This pawl links a motor-driven ratchet wheel to a breaker's camshaft, and must let go once the springs are charged. "Ahead" means in the charging direction.
- Pivot: a stud on the camshaft's carrier, 32.5 mm from the camshaft's axis. Its journal is 8.95 mm across and 4.7 mm long, under a head 12 mm across and 1 mm thick.
- Room along the axis: 6.1 mm, from the carrier to a gear.
- Ratchet: 30 teeth between radii 20.5 and 24 mm. The driving face lies 22 mm behind the pivot and pushes with 1.85 kN.
- Release: a fixed 8 mm pin, 45.5 mm from the axis. At the latched position, 10° past dead centre, it stands 30° ahead of the pivot. The pawl must be out by then, but untouched at dead centre.
- Stop for the lifted pawl: a 4 mm pin at radius 28.2 mm, 37.5° ahead.
- A spring presses the nose in.
- 20,000 charges, greased; 1,500 pawls made a year.

A two-armed pawl does both jobs: its nose takes the ratchet's push behind the pivot, and its tail meets the release pin ahead of it. It is milled from 16MnCr5 and case-hardened, because nose and tail both rub under load. The eye is then ground.

- The nose's face stands square to a line through the pivot, so the 1.85 kN neither lifts the pawl nor wedges it in.
- The tail has a curved ramp that reaches into the pin's path. The pin meets it 3.5° past dead centre and has the nose clear at 9.5°. The tail also balances the nose.
- At its stop the pawl has turned 13°, which puts the nose about 2.2 mm outside the teeth.
- It is 5.7 mm thick, with 0.2 mm free on each side. A recess sinks the stud's head and leaves 4.3 mm of bearing: 1,850/(9 × 4.3) = 48 MPa.

The part in build123d (millimetres):

```python
"""Drive pawl. The lifter rides up the curved ramp of its tail, which also balances the nose.

The origin is on the pivot's axis, not the camshaft's: x points away from the camshaft and y ahead.
z runs along the shaft from the middle of the mechanism, so the pawl lies from 49.6 to 55.3.
"""

import math
from build123d import *

ORIGIN = (0, 0)


def polar(centre, radius, angle):
    return (centre[0] + radius * math.cos(math.radians(angle)), centre[1] + radius * math.sin(math.radians(angle)))


def heading(start, end):
    return math.degrees(math.atan2(end[1] - start[1], end[0] - start[0]))


def acos(ratio):
    return math.degrees(math.acos(ratio))


def meet(a, reach_a, b, reach_b, side):
    """The knee of two links on a and b, left (1) or right (-1) of the line from a to b."""
    span = math.dist(a, b)
    return polar(a, reach_a, heading(a, b) + side * acos((reach_a**2 + span**2 - reach_b**2) / (2 * reach_a * span)))


def seen_from(centre, point, angle=0):
    """A place in the coordinates of a piece that sits on centre, turned by angle."""
    return polar(ORIGIN, math.dist(centre, point), heading(centre, point) - angle)


END_PLAY = 0.2
CAM = (80, 192)
ANCHOR = (144, 36)
BACKLASH = 0.1
GEAR_X = 55.5
HOUSING_X = (25, 38)
BACKSTOP_WIDE = 15
BACKSTOP_SHIM = 0.3
COLLAR_X = (HOUSING_X[0] - END_PLAY, HOUSING_X[0] - END_PLAY + BACKSTOP_WIDE + 2 * BACKSTOP_SHIM)
OVER_CENTRE = 10
DISCHARGED = heading(CAM, ANCHOR) + 360
CHARGED = DISCHARGED - 180 + OVER_CENTRE
CARRIER_X = (COLLAR_X[1], COLLAR_X[1] + 9)
RATCHET_X = CARRIER_X[1] + END_PLAY
RATCHET_R = (20.5, 24)
PAWL_R = 32.5
PAWL_L = 22
PAWL_SEAT = 8
PAWL_JOURNAL = 4.7
PAWL_RECESS = 12.3
PAWL_TAIL = -4
PAWL_HUMP = 30
LIFTER_AT = -20
CARRIER_AT = LIFTER_AT - CHARGED - PAWL_HUMP
PAWL = polar(CAM, PAWL_R, CARRIER_AT)


def outline(*corners):
    """A face through corners (x, y) or (x, y, radius)."""
    ends = []
    for k, corner in enumerate(corners):
        here = Vector(*corner[:2])
        a, b = ((Vector(*corners[j % len(corners)][:2]) - here).normalized() for j in (k - 1, k + 1))
        if len(corner) == 2:
            ends.append([here])
        else:
            half, r = math.radians(a.get_angle(b)) / 2, corner[2]
            ends.append([here + a * (r / math.tan(half)), here + (a + b).normalized() * (r / math.sin(half) - r), here + b * (r / math.tan(half))])
    with BuildSketch(mode=Mode.PRIVATE) as sketch:
        with BuildLine():
            for before, end in zip(ends[-1:] + ends, ends):
                if (before[-1] - end[0]).length > 1e-6:
                    Line(before[-1], end[0])
                if len(end) == 3:
                    ThreePointArc(*end)
        make_face()
    return sketch.sketch


def discs(d, *places):
    with BuildSketch(mode=Mode.PRIVATE) as sketch:
        with Locations(*(places or [ORIGIN])):
            Circle(d / 2)
    return sketch.sketch


def pad(sketch, start, end, plane=Plane.XY, mode=Mode.ADD):
    extrude(plane.offset(start) * sketch, amount=end - start, dir=plane.z_dir, mode=mode)


def pocket(sketch, start=-400, end=400, plane=Plane.XY):
    pad(sketch, start, end, plane, Mode.SUBTRACT)


def pawl_face(radius, play=0):
    """Where the drive pawl's tip crosses this radius of the ratchet."""
    return meet(CAM, radius, PAWL, PAWL_L - play, -1)


root, crown = (seen_from(PAWL, pawl_face(r, BACKLASH / 2), CARRIER_AT) for r in (RATCHET_R[0], RATCHET_R[1] + 1.5))
ramp = [(8, 17.5, 2), (4.7, 22.2, 20), (-1, 25.5, 2)]
with BuildPart() as pawl:
    pad(outline((*root, 0.8), (*crown, 1), (-8, -18, 4), (7.5, -3.5, 7.5), (7, 10, 10), *ramp, (PAWL_TAIL, 23, 2), (PAWL_TAIL, 10, 10), (-7.5, 1.5, 7.5), (-7.5, -5, 20), (-11, -13, 5.5)),
        RATCHET_X, GEAR_X - END_PLAY)
    pocket(discs(PAWL_SEAT + 1))
    pocket(discs(PAWL_RECESS), CARRIER_X[1] + PAWL_JOURNAL - END_PLAY)  # for the stud's head

result = pawl.part
```
